- Job: a grey ornament in the belt of a toy robot, in a pocket in the torso's front.
- Pocket, measured from its lower point on the centre line: a shield 19.5 mm tall, 8.6 wide at 2.6 up, 12.2 wide at 13 up, 8.6 wide at 18.2 up, closing to a shallow point at the top.
- The pocket's floor is flat. On the centre line it lies about 2.5 mm below the surface at the lower point and 4.1 from the middle upward.
- It should read as a raised boss from across a room, standing no more than 4 mm above the surface.
- A child may pick at it: it must stay put under 67 N outward for ten seconds.
- The torso's front is moulded in ABS.
- Indoor use, hand contact.
- 100,000 a year.

The pocket settles the outline, so what remains is the section. I mould it in grey ABS, coloured through, which needs no paint and cements well to the torso, which is ABS too.

The face is a dome whose crown is 6.6 mm above the pocket's floor, about 2.5 proud of the surface. Its flanks fall steeply to the floor and leave a groove beside them that makes the boss stand out. The pocket's outline, less 0.1 mm a side, trims the upper and lower ends.

The back is hollow. A solid piece 6.6 mm thick would sink at the crown; a 1.5 mm wall doesn't. It also leaves a flat rim to cement, about 70 mm² in all, so 67 N loads the joint at roughly 1 MPa. The sides have 1.5 degrees of draft.

The part in build123d (millimetres):

```python
"""Buckle, in the torso's frame: x runs across and y up, with the pocket's lower point at y = 94.9;
z points outward from the torso's parting plane, with the pocket's floor at z = 27.4."""

import math
from bisect import bisect
from functools import cache
from itertools import accumulate, pairwise
from build123d import *

ON = "on a curve"
WALL = 1.5
DRAFT = 1.5
PIN_DRAFT = 0.8
UNDER = 1  # sculpted bodies start this far behind their parting plane
FAR = 42  # beyond the dome
PILOT = 1.75
BOSS = 4.4
SPIGOT = 1.2
PEG, PEG_L = 2.2, 2


def centred(rows):
    return [(y, -half, half, high, full) for y, half, high, full in rows]


def flipped(points):
    return [(-p[0], *p[1:]) for p in reversed(points)]


def both(points):
    """A whole symmetric outline from its half at +x."""
    return points + [p for p in flipped(points) if p[0]]


BUCKLE = both([(0, 95), (4.2, 97.6), (5.4, 102, ON), (6, 108), (4.2, 113.2), (0, 114.3)])
BUCKLE_DOME = centred([(92, 7, 30, 2), (98, 9, 32.4, 2), (107, 11, 34, 2), (113, 10, 33, 2), (117, 8, 31, 2)])
BUCKLE_SEAT = 27.4
UP = (Align.CENTER, Align.CENTER, Align.MIN)
CUT, KEEP = Mode.SUBTRACT, Mode.INTERSECT


def slope(degrees):
    return math.tan(math.radians(degrees))


def eased(rows):
    """A curve through the rows that never overshoots them: a function of 0 to 1, and its length."""
    steps = [math.hypot(b[0] - a[0], max(abs(q - p) for p, q in zip(a[1:4], b[1:4]))) for a, b in pairwise(rows)]
    rates = [[(q - p) / h for p, q in zip(a, b)] for (a, b), h in zip(pairwise(rows), steps)]
    turns = [rates[0], *([2 * p * q / (p + q) if p * q > 0 else 0 for p, q in zip(a, b)] for a, b in pairwise(rates)), rates[-1]]
    run = [0, *accumulate(steps)]

    def row(share):
        k = min(max(bisect(run, share * run[-1]) - 1, 0), len(steps) - 1)
        h = steps[k]
        t = (share * run[-1] - run[k]) / h
        return [(1 + 2 * t) * (1 - t) ** 2 * a + t * (1 - t) ** 2 * h * p + t * t * (3 - 2 * t) * b + t * t * (t - 1) * h * q
                for a, b, p, q in zip(rows[k], rows[k + 1], turns[k], turns[k + 1])]

    return row, run[-1]


def on_row(row, turn):
    """The point of a row's half section at turn, which runs from 0 to 1."""
    y, x0, x1, high, full = row
    half, high = (x1 - x0) / 2, high + UNDER
    c, s = math.cos(math.pi * turn), math.sin(math.pi * turn)
    reach = (abs(c) ** full + abs(s) ** full) ** (-1 / full)
    return Vector((x0 + x1) / 2 + (half - slope(DRAFT) * high * reach * s) * reach * c, y, high * reach * s - UNDER)


def hull(rows, grow=0, start=None, end=None, turn=0, about=(0, 0)):
    """Half a sculpted body, lofted along y through rows (fullness 2 is an ellipse, 5 nearly square).
    grow offsets its surface, start and end shorten it, and turn swings it about a point of the parting plane."""
    row, length = eased(rows)
    heights = [row(k / 400)[0] for k in range(401)]
    ends = [0, 1]
    for i, y in enumerate((start, end)):
        if y is not None:
            k = min(max(bisect(heights, y), 1), 400)
            ends[i] = (k - 1 + (y - heights[k - 1]) / (heights[k] - heights[k - 1])) / 400
    count = min(max(round(length * (ends[1] - ends[0]) / 3), 5), 24)
    grid = []
    for i in range(count + 1):
        share = ends[0] + (ends[1] - ends[0]) * i / count
        here, before, after = row(share), row(share - 0.5 / count), row(share + 0.5 / count)
        line = []
        for t in (j / 18 for j in range(19)):
            normal = (on_row(after, t) - on_row(before, t)).cross(on_row(here, min(t + 0.02, 1)) - on_row(here, max(t - 0.02, 0)))
            line.append(on_row(here, t) + normal.normalized() * grow)
        line[0].Z = line[-1].Z = -UNDER
        if i in (0, count):  # flat ends, with draft
            level = sum(p.Y for p in line) / len(line)
            line = [Vector(p.X, level + p.Z * slope(DRAFT) * (-1 if i else 1), p.Z) for p in line]
        grid.append(line)
    sheet = Face.make_surface_from_array_of_points(grid, tol=0.04, min_deg=3)
    first, *rims, last = sorted(sheet.edges(), key=lambda e: (e @ 0).Y + (e @ 1).Y)
    chords = [Edge.make_line(e @ 0, e @ 1) for e in (first, last)]
    solid = Solid(Shell([sheet, Face(Wire([first, chords[0]])), Face(Wire([last, chords[1]])), Face(Wire([*rims, *chords]))])).fix()
    return solid.rotate(Axis((*about, 0), (0, 0, 1)), turn) if turn else solid


def outline(points, z=0, grow=0):
    """A closed wire through the points, grown outward."""
    flat = [Vector(*p[:2]) for p in points]
    way = math.copysign(1, sum(a.cross(b).Z for a, b in zip(flat, flat[1:] + flat[:1])))
    moved = []
    for before, here, after in zip(flat[-1:] + flat[:-1], flat, flat[1:] + flat[:1]):
        a, b = ((q - p).normalized().cross(Vector(0, 0, way)) for p, q in ((before, here), (here, after)))
        moved.append(here + (a + b) * (grow / (1 + a.dot(b))) + Vector(0, 0, z))
    straight = lambda k: (flat[k] - flat[k - 1]).cross(flat[(k + 1) % len(flat)] - flat[k]).length < 1e-6
    corners = [k for k, p in enumerate(points) if len(p) == 2 and not straight(k)]
    runs = [(moved * 2)[i:j + 1] for i, j in pairwise([*corners, corners[0] + len(points)])]
    curved = [any(len(p) > 2 for p in (points * 2)[i:j]) for i, j in pairwise([*corners, corners[0] + len(points)])]
    return Wire([Edge.make_spline(run) if curve else Edge.make_line(run[0], run[-1]) for run, curve in zip(runs, curved)])


def prism(points, z0=-0.5, z1=FAR, grow=0, draft=DRAFT, true_at=None):
    """An outline drawn from z0 to z1, narrowing upward by draft; it has its true size at z0 or at true_at."""
    at = z0 if true_at is None else true_at
    return Solid.make_loft([outline(points, z, grow - (z - at) * slope(draft)) for z in (z0, z1)], ruled=True)


def shared(body, *limits):
    with BuildPart() as part:
        add(body)
        add(limits, mode=KEEP)
    return part.part


def taper(d, z0, z1, draft=PIN_DRAFT, mode=Mode.ADD):
    """A round pin, boss or hole of d at z0, which widens toward z1."""
    wide = d + 2 * abs(z1 - z0) * slope(draft)
    with Locations((0, 0, min(z0, z1))):
        if draft:
            Cone(*((d / 2, wide / 2) if z1 > z0 else (wide / 2, d / 2)), abs(z1 - z0), rotation=(0, 0, 37), align=UP, mode=mode)
        else:
            Cylinder(d / 2, abs(z1 - z0), rotation=(0, 0, 37), align=UP, mode=mode)


def shell(skin, room, screws=(), pegs=()):
    """A half shell: its skin less its room, with spigots and pegs that stand past the parting."""
    add(skin)
    add(room, mode=CUT)
    if screws or pegs:
        add(spigots(screws, pegs))


def spigots(screws, pegs):
    with BuildPart() as part:
        for spot in screws:
            with Locations(spot):
                taper(BOSS, 0, -SPIGOT, draft=-2)
                taper(PILOT + 0.04, 0, -SPIGOT, draft=3, mode=CUT)
        for spot in pegs:
            with Locations(spot):
                taper(PEG, 0, -PEG_L, draft=-2)
    return part.part


@cache
def buckle_skin():
    return shared(hull(BUCKLE_DOME), prism(BUCKLE, BUCKLE_SEAT))


@cache
def buckle_room():
    return shared(hull(BUCKLE_DOME, -WALL), prism(BUCKLE, BUCKLE_SEAT - 1, grow=-WALL))


with BuildPart() as part:
    shell(buckle_skin(), buckle_room())

result = part.part
```
